This is the frame of a desktop robot hand, measured from the index knuckle's centre with x toward the thumb, y out of the back and z along the fingers. It carries four 18 mm wide finger blocks whose knuckles lie at (0, 0, 0), (-24.8, -0.5, -1.2), (-49, -1.7, -5) and (-72.9, -3, -12) mm, fanned 0, 5.5, 11 and 17.5°, each on a seat tilted 6° with M3 holes 22.3 mm apart, the upper one 11.5 mm in front of and 19.4 mm below its knuckle; a thumb bracket's strip, 17.5 mm wide, is clamped under the index block and brings 1.6 N·m. At (-23.2, 7.5, -132) it meets a 65 x 50.4 mm oval stand with three M3 screws and a circuit board with eleven three-pin servo headers at 3.8 mm pitch and, with pins 2 mm apart, a 13-pin and a 2-pin header, and it must also hold a deck on two M3 screws at (-54.2, -11, -73) and (-38.2, -11, -65.5) and a 15 x 10.5 mm snap-in switch with a 13.5 x 8.5 mm cut-out, clear the link that swings the thumb, which passes its rear edge, and take 10 N on its front, indoors, 100 a year.

Everything hangs on this piece, so its seats must hold their angles and its root must be stiff. It is one PLA print, made upright on the wrist plate with six perimeters and 40% fill.

- **Body:** a curved front and a nearly flat back, about 12 mm thick at the middle. One side is cut open for the thumb.
- **Root:** 10 N high on the front makes about 1 N·m at the 3.4 mm wrist plate. A sill 13 mm high and a buttress 28 mm high stiffen the corner; the buttress also holds the switch.
- **Seats:** each has conical sockets round its screw holes, which locate the block. The little finger's two screw heads lie 8 mm from the seat. At the lower one the palm is only about 8.6 mm thick, so a head 10 mm from the seat would stand 1.4 mm proud on about 0.1 mm of cone; at 8 mm it lies about 0.6 mm below the surface. That block takes M3x14 screws, which have 6 mm of thread in it.
- **Tongue:** under the index block a tongue tapers from 3.8 mm at its knuckle end to 2.2 mm, which leaves the bracket's strip its depth at the wrist end. Its root has a 1 mm radius.
- **Headers:** those for the servos stand up through a comb of eleven slots, bevelled like the servo plugs, so that a plug goes in one way only. The 13-pin and the 2-pin header have openings of their own in the wrist plate.

CAD program (CadQuery, mm):

```python
"""Palm. The axes are the brief's, but the index knuckle's centre lies at (23.2, 0, 0)."""

import math
import cadquery as cq

KNUCKLES = {"index": (23.2, 0, 0, 0), "middle": (-1.6, -0.5, -1.2, 5.5), "ring": (-25.8, -1.7, -5, 11), "little": (-49.7, -3, -12, 17.5)}  # x, y, z, fan
THUMB_PIVOT = (28.4, -27, -47.1)
THUMB_TURN = (-154, 20, 135)
HORN_R = 12
M3_SINK = 6.4
M3_FREE = 3.3
M3_PILOT = 2.5
SMALL_PILOT = 1.6
SMALL_BOSS_D = 4.8
SPIGOT_D = 6
SPIGOT_H = 1.2
SPIGOT_PLAY = 0.1
EDGE = 0.4
BEVEL = 0.6
HORN_BALL_Z = (-2.7, 1.8)
PIN_GRIP = HORN_BALL_Z[1] - HORN_BALL_Z[0]
SEAT_Y = -11.5
SEAT_Z = -19.4
SEAT_TILT = 6
SEAT_PITCH = 22.3
CUP_TOP_Z = -132
CUP_TOP_Y = 7.5
CUP_TOP = (32.5, 25.2)
CUP_FULL = 2.4
WRIST_T = 3.4
WRIST_BOSS = (9, 8)
WRIST_THREAD = 10.5
WRIST_SCREWS = [(-16, -6), (13, -6), (-23.5, 13)]  # x, y
WRIST_TOP = CUP_TOP_Z + WRIST_T
SILL_X, SILL = (-23, 17), [(-12, 0), (-1.5, 0), (-1.5, 6), (-9, 13), (-12, 13)]
BUTTRESS_X, BUTTRESS = (-25.5, -21), [(-10, 0), (17, 0), (17, 8), (13, 21), (-10.8, 28)]
BUTTRESS_BOSS_H = 8.5
SWITCH_Y, SWITCH_Z, SWITCH_PANEL = 2.5, -114.5, 1.4
SWITCH_CUT_L = 13.5  # cut-out length
SWITCH_CUT_W = 8.5  # cut-out width
SWITCH_DEPTH = 10.5  # body depth behind the panel's front, without the tabs
PALM_ROWS = [
    (WRIST_TOP, [(22, -12.8), (6, -17.4), (-6, -17.4), (-15, -15.7), (-21.5, -13), (-25.8, -9.8)]),
    (-110, [(22, -16), (5, -20.3), (-8, -20.6), (-19, -19), (-27.3, -15.5), (-32.4, -10.5)]),
    (-90, [(22, -18), (3, -22), (-12, -22.8), (-24, -21.8), (-34, -18), (-39.4, -11.3)]),
    (-70, [(22, -19.2), (1, -22), (-15, -24), (-30, -24.4), (-40.3, -20.6), (-45.2, -12.2)]),
    (-50, [(22, -19), (0, -21), (-19, -23.6), (-36, -25.4), (-46.2, -22), (-50.8, -13)]),
    (-30, [(22, -17), (0, -18.9), (-22, -21.6), (-42, -24), (-52, -21.6), (-56.4, -13.5)]),
    (-12, [(22, -15), (0, -17), (-24, -19.6), (-46, -22.2), (-57, -20.6), (-61.4, -13.8)]),
]
PALM_BACK = -9.8  # the palm is filled out to a flat back
SEAT_SPANS, SEAT_RUN, SEAT_PAD = {"middle": (-13, 9.3), "ring": (-13, 13), "little": (-9.3, 13)}, (-10, 33), 3  # each block's seat, across and along
PALM_TOP = [(14, -15), (-20, -19), (-58, -30)]
THUMB_OPENING = [(13.8, -43.6), (3, -47), (-4, -53), (-9, -72), (-2.6, -89.5), (6.4, -106), (17.5, -113.7)]
STRIP_X, STRIP_Y, STRIP_T, STRIP_EDGE = (-8.9, 8.6), (-4.7, 26), 4, 0.8
TONGUE_T, TONGUE_TAPER, TONGUE_ROOT_R, TONGUE_ROOT_X = 2.2, 3, 1, (-12, -17)  # tongue and strip have their thicknesses at the wrist end; the taper in degrees
TONGUE = [(TONGUE_ROOT_X[0], STRIP_Y[0]), (STRIP_X[1], STRIP_Y[0]), (STRIP_X[1], STRIP_Y[1]), (TONGUE_ROOT_X[1], STRIP_Y[1])]
STRIP_SPIGOT, REBATE_PLAY = (3, SEAT_PITCH / 2 - STRIP_Y[1]), 0.2  # a spigot locates the strip, and the rebate's edge clocks it
SCREW_HEIGHT = {"index": 6, "middle": 6, "ring": 8, "little": 8}  # head over the block's seat, for 6 of thread in the block
ARM_Z = (52.9, 55.9)
ARM_R = 16
ARM_ANGLE = 15
SWING_SERVO_AT = (27.4, 40)
SWING_LINK_L = 47
SWING_PLAY = 0.3
SWING_LINK_T = PIN_GRIP - 2 * SWING_PLAY
SWING_RIB = [(8, 0), (30, -5.5), (43, -5.5), (48.5, -2.8), (47, 0)]  # the deep rib of the thumb's link, in the link's x and y
RIB_PASSES, RIB_ROOM = -41, 1.4  # at that turn the rib comes nearest to the palm, whose rear edge is cut back so far from it
DECK_LEGS = [(-31, -73), (-15, -65.5)]
LEG_D = 9.6
PAD_Y = -11
DECK_THREAD = 9
PITCH = 2.54
BOARD_T = 1.6
BOARD_HOLES = [(-14.5, 2.2), (21, 2.2), (-14.5, 23.4)]
BOARD_THREAD = 5.5
HEADER_X, HEADER_Y, HEADER_PITCH, SERVOS = -16, 15.5, 3.8, 11
PLUG_BEVEL = 0.9
COMB_H, COMB_WALL, COMB_PLAY = 9, 1.5, 0.15  # the plate's slots have the bevels of a JR plug, which goes in one way only
PH_PITCH = 2
PH_Y = (-2.8, 1.7)
PH_PLAY = 0.3
SIGNAL_AT, SIGNAL_PINS, STOP_AT = (4, 24.2), 13, (11.5, 2.4)
SOCKET_AT = (-1.5, 2.6)
SOCKET_PITCH = 5
SOCKET_TAIL = 3


def frame(x=0, y=0, z=0, rx=0, ry=0, rz=0):
    """A place, turned about its own x, then its y, then its z."""
    return cq.Location((x, y, z), (1, 0, 0), rx) * cq.Location((0, 0, 0), (0, 1, 0), ry) * cq.Location((0, 0, 0), (0, 0, 1), rz)


SEAT = frame(0, SEAT_Y, SEAT_Z, rx=-90 - SEAT_TILT)  # origin at the block's upper screw, z into the block, y toward the wrist
STRIP_BED = frame(0, STRIP_Y[1], -TONGUE_T, rx=TONGUE_TAPER)  # the face between tongue and strip, seen from the index block's seat; origin at its wrist end
CARRIER = frame(*THUMB_PIVOT, *THUMB_TURN)
OVER = frame(rx=180)


def slab(x, y, z):
    """A box between two limits on each axis."""
    return cq.Solid.makeBox(x[1] - x[0], y[1] - y[0], z[1] - z[0], cq.Vector(x[0], y[0], z[0]))


def rod(d, z0, z1):
    return cq.Solid.makeCylinder(d / 2, z1 - z0, cq.Vector(0, 0, z0))


def turned(side):
    """A solid of revolution from its half section, given as (radius, height)."""
    return cq.Workplane("XZ").polyline(side).close().revolve(360, (0, 0), (0, 1)).val()


def screw_way(depth, d=M3_FREE):
    """The room for a countersunk M3 whose head ends at z = 0, over a free hole or a pilot hole."""
    rim = M3_SINK / 2
    return turned([(0, 3), (rim, 3), (rim, 0), (d / 2, d / 2 - rim), (d / 2, -depth), (0, -depth)])


def blind_hole(d, depth, lead_in=EDGE):
    """Along +z, with a lead-in."""
    return turned([(0, 0), (d / 2 + lead_in, 0), (d / 2, lead_in), (d / 2, depth), (0, depth)])


def spigot(play=0):
    """A locating cone that stands on z = 0; with play, its socket."""
    return cq.Solid.makeCone(SPIGOT_D / 2 + play, SPIGOT_D / 2 + play - 0.6, SPIGOT_H + 2 * play)


def oval(x, y, half_x, half_y, n):
    """The points of a closed section, fuller than an ellipse."""
    points = []
    for k in range(24):
        c, s = math.cos(k * math.pi / 12), math.sin(k * math.pi / 12)
        r = (abs(c) ** n + abs(s) ** n) ** (-1 / n)
        points.append((x + half_x * r * c, y + half_y * r * s))
    return points


def palm_body():
    sections = []
    for z, face in PALM_ROWS:
        section = (
            cq.Workplane("XY", origin=(0, 0, z))
            .spline(face, parameters=[0, 2, 3.3, 4.4, 5.3, 6])
            .lineTo(face[-1][0], 2)
            .lineTo(face[0][0], 2)
            .close()
        )
        sections.append(section.val())
    return cq.Workplane(obj=cq.Solid.makeLoft(sections))


def plug_outline(play=0):
    """A JR plug's section, with the two bevels on one of its broad sides."""
    long, short = 1.5 * PITCH + 0.1 + play, PITCH / 2 + play
    return [(-long, -short), (long, -short), (long, short - PLUG_BEVEL), (long - PLUG_BEVEL, short), (PLUG_BEVEL - long, short), (-long, short - PLUG_BEVEL)]


def plug_slot():
    """One slot of the comb: plain round the header, keyed round the plug, with a lead-in."""
    corners = plug_outline(COMB_PLAY)
    long, short = (abs(size) for size in corners[0])
    slot = cq.Workplane().box(2 * long, 2 * short, PITCH + 0.2, centered=(True, True, False))
    slot = slot.union(cq.Workplane().polyline(corners).close().extrude(COMB_H))
    mouth = cq.Wire.makePolygon([cq.Vector(x, y, COMB_H - 1) for x, y in corners], close=True)
    for lean in (-0.7, 0.7):  # the lead-in widens the slot at both ends
        slot = slot.union(cq.Solid.extrudeLinear(mouth, [], cq.Vector(lean, 0, 1)))
    return slot.val()


def ph_block(count, grow, z):
    """The outline of a JST PH header, grown on all sides."""
    half = (count + 1) * PH_PITCH / 2 - 0.05 + grow
    return slab((-half, half), (PH_Y[0] - grow, PH_Y[1] + grow), z)


def swing_link(turn):
    """The place of the thumb's link, with the carrier turned so far."""
    angle = math.radians(ARM_ANGLE + turn)
    pin_x, pin_y = ARM_R * math.cos(angle), ARM_R * math.sin(angle)
    way_x, way_y = pin_x - SWING_SERVO_AT[0], pin_y - SWING_SERVO_AT[1]
    way = math.hypot(way_x, way_y)
    horn = math.atan2(way_y, way_x) + math.acos((way**2 + HORN_R**2 - SWING_LINK_L**2) / (2 * way * HORN_R))
    along_x, along_y = HORN_R * math.cos(horn) - way_x, HORN_R * math.sin(horn) - way_y
    return CARRIER * frame(pin_x, pin_y, ARM_Z[0] - SWING_PLAY, rz=math.degrees(math.atan2(along_y, along_x)))


seats = {name: frame(x, y, z, ry=-fan) * SEAT for name, (x, y, z, fan) in KNUCKLES.items()}
index = seats["index"]

palm = palm_body()
back = [(PALM_BACK, WRIST_TOP - 1), (PALM_ROWS[-1][1][-1][1] - 0.1, 0), (9, 0), (9, WRIST_TOP - 1)]
palm = palm.cut(cq.Workplane("YZ").polyline(back).close().extrude(70, both=True))  # the flat back
palm = palm.union(slab((SEAT_SPANS["middle"][0], 18), (SEAT_RUN[0], SEAT_PITCH), (-SEAT_PAD, 0)).moved(seats["middle"]))  # the middle block's seat stands proud of it
for x, z in DECK_LEGS:  # pads for the deck
    pad = frame(x, PAD_Y, z, rx=-90)
    palm = palm.union(rod(LEG_D, -3, 0).moved(pad))
    palm = palm.cut(spigot(SPIGOT_PLAY).moved(pad * OVER)).cut(rod(M3_PILOT, 0, DECK_THREAD).moved(pad * OVER))

# sketches in the hand's x and z, drawn forward through it
over_top = (
    cq.Workplane("XZ", origin=(0, 60, 0))
    .moveTo(*PALM_TOP[0])
    .threePointArc(PALM_TOP[1], PALM_TOP[2])
    .lineTo(-70, -34)
    .lineTo(-70, 0)
    .lineTo(40, 0)
    .lineTo(40, PALM_TOP[0][1])
    .close()
    .extrude(120)
)
thumb_opening = (
    cq.Workplane("XZ", origin=(0, 60, 0))
    .spline(THUMB_OPENING)
    .lineTo(THUMB_OPENING[-1][0], WRIST_TOP - 1)
    .lineTo(40, WRIST_TOP - 1)
    .lineTo(40, THUMB_OPENING[0][1])
    .close()
    .extrude(120)
)
palm = palm.cut(over_top).cut(thumb_opening)
front_edge = max(
    (e for e in palm.edges("%BSPLINE").vals() if PALM_TOP[2][1] <= e.Center().z <= 0),
    key=lambda e: e.Length(),
)
palm = palm.newObject([front_edge]).chamfer(BEVEL)  # the front edge under the knuckles

# the bracket's strip lies here, on a tongue
rebate_x = STRIP_X[0] - REBATE_PLAY
rebate = cq.Workplane(obj=slab((rebate_x, rebate_x + 30), (-40, 0), (-20, 0))).edges("|Y and <X and >Z").fillet(TONGUE_ROOT_R)
palm = palm.cut(rebate.val().moved(index * STRIP_BED))
palm = palm.cut(slab((TONGUE_ROOT_X[1], 20), (-20, 30), (0, 20)).moved(index))  # the tongue's back runs on level to the middle block
tongue = (
    cq.Workplane()
    .polyline(TONGUE)
    .close()
    .extrude(-(TONGUE_T + STRIP_T))
    .cut(slab((-30, 30), (-50, 10), (-10, 0)).moved(STRIP_BED))
    .edges("|X")
    .edges(">Y")
    .edges("<Z")
    .chamfer(STRIP_EDGE)  # clears the inner corner of the thumb bracket, at the strip's wrist end
)
palm = palm.union(tongue.val().moved(index))
for name, span in SEAT_SPANS.items():
    palm = palm.cut(slab(span, SEAT_RUN, (0, 25)).moved(seats[name]))
palm = palm.cut(spigot(SPIGOT_PLAY).moved(index * STRIP_BED * frame(*STRIP_SPIGOT)))
for name, seat in seats.items():  # each palm block has two spigots and two screws
    height = SCREW_HEIGHT[name]
    for y in (0, SEAT_PITCH):
        palm = palm.cut(spigot(SPIGOT_PLAY).moved(seat * frame(0, y) * OVER))
        palm = palm.cut(screw_way(height + 1).moved(seat * frame(0, y, -height) * OVER))

# the wrist plate
plate = (
    cq.Workplane("XY", origin=(0, 0, CUP_TOP_Z))
    .spline(oval(0, CUP_TOP_Y, *CUP_TOP, CUP_FULL), periodic=True, parameters=list(range(25)), makeWire=True)
    .extrude(WRIST_T)
)
palm = palm.union(plate)
for (x0, x1), side in ((SILL_X, SILL), (BUTTRESS_X, BUTTRESS)):
    palm = palm.union(cq.Workplane("YZ", origin=(x0, 0, WRIST_TOP)).polyline(side).close().extrude(x1 - x0))
palm = palm.union(rod(WRIST_BOSS[0], 1, WRIST_T + BUTTRESS_BOSS_H).moved(frame(*WRIST_SCREWS[-1], CUP_TOP_Z)))
for x, y in WRIST_SCREWS:
    place = frame(x, y, CUP_TOP_Z)
    palm = palm.cut(spigot(SPIGOT_PLAY).moved(place)).cut(blind_hole(M3_PILOT, WRIST_THREAD).moved(place))

switch_body = cq.Workplane("YZ", origin=(BUTTRESS_X[0] - 1, SWITCH_Y, SWITCH_Z)).rect(SWITCH_CUT_L, SWITCH_CUT_W).extrude(SWITCH_DEPTH + 1)
switch_tabs = (
    cq.Workplane("YZ", origin=(BUTTRESS_X[0] + SWITCH_PANEL, SWITCH_Y, SWITCH_Z))
    .rect(SWITCH_CUT_L + 2, SWITCH_CUT_W / 2 + 1)
    .extrude(SWITCH_DEPTH - SWITCH_PANEL)
)
palm = palm.cut(switch_body).cut(switch_tabs)

across, along = PITCH / 2 + COMB_PLAY + COMB_WALL, SIGNAL_AT[1] + PH_Y[0] - PH_PLAY - HEADER_Y
comb = slab((HEADER_X - across, HEADER_X + (SERVOS - 1) * HEADER_PITCH + across), (HEADER_Y - along, HEADER_Y + along), (1, COMB_H))
palm = palm.union(comb.moved(frame(z=CUP_TOP_Z)))  # the comb
for x, y in BOARD_HOLES:
    palm = palm.union(rod(SMALL_BOSS_D, 1, BOARD_THREAD + 1).moved(frame(x, y, CUP_TOP_Z)))
for x, y in BOARD_HOLES:
    palm = palm.cut(rod(SMALL_PILOT, 0, BOARD_THREAD).moved(frame(x, y, CUP_TOP_Z)))
slot = plug_slot()
for k in range(SERVOS):
    palm = palm.cut(slot.moved(frame(HEADER_X + k * HEADER_PITCH, HEADER_Y, CUP_TOP_Z, rz=90)))
for spot, count in ((SIGNAL_AT, SIGNAL_PINS), (STOP_AT, 2)):
    palm = palm.cut(ph_block(count, PH_PLAY, (0, COMB_H + 1)).moved(frame(*spot, CUP_TOP_Z)))
for x in (-SOCKET_PITCH / 2, SOCKET_PITCH / 2):  # over the socket's solder joints
    palm = palm.cut(rod(4.4, 0, SOCKET_TAIL - BOARD_T + 1).moved(frame(SOCKET_AT[0] + x, SOCKET_AT[1], CUP_TOP_Z)))

rib = slab((SWING_LINK_L / 2, SWING_LINK_L), (SWING_RIB[1][1] - RIB_ROOM, 0), (-SWING_LINK_T - RIB_ROOM, RIB_ROOM))
palm = palm.cut(rib.moved(swing_link(RIB_PASSES)))  # the way of the thumb's link

result = palm
```
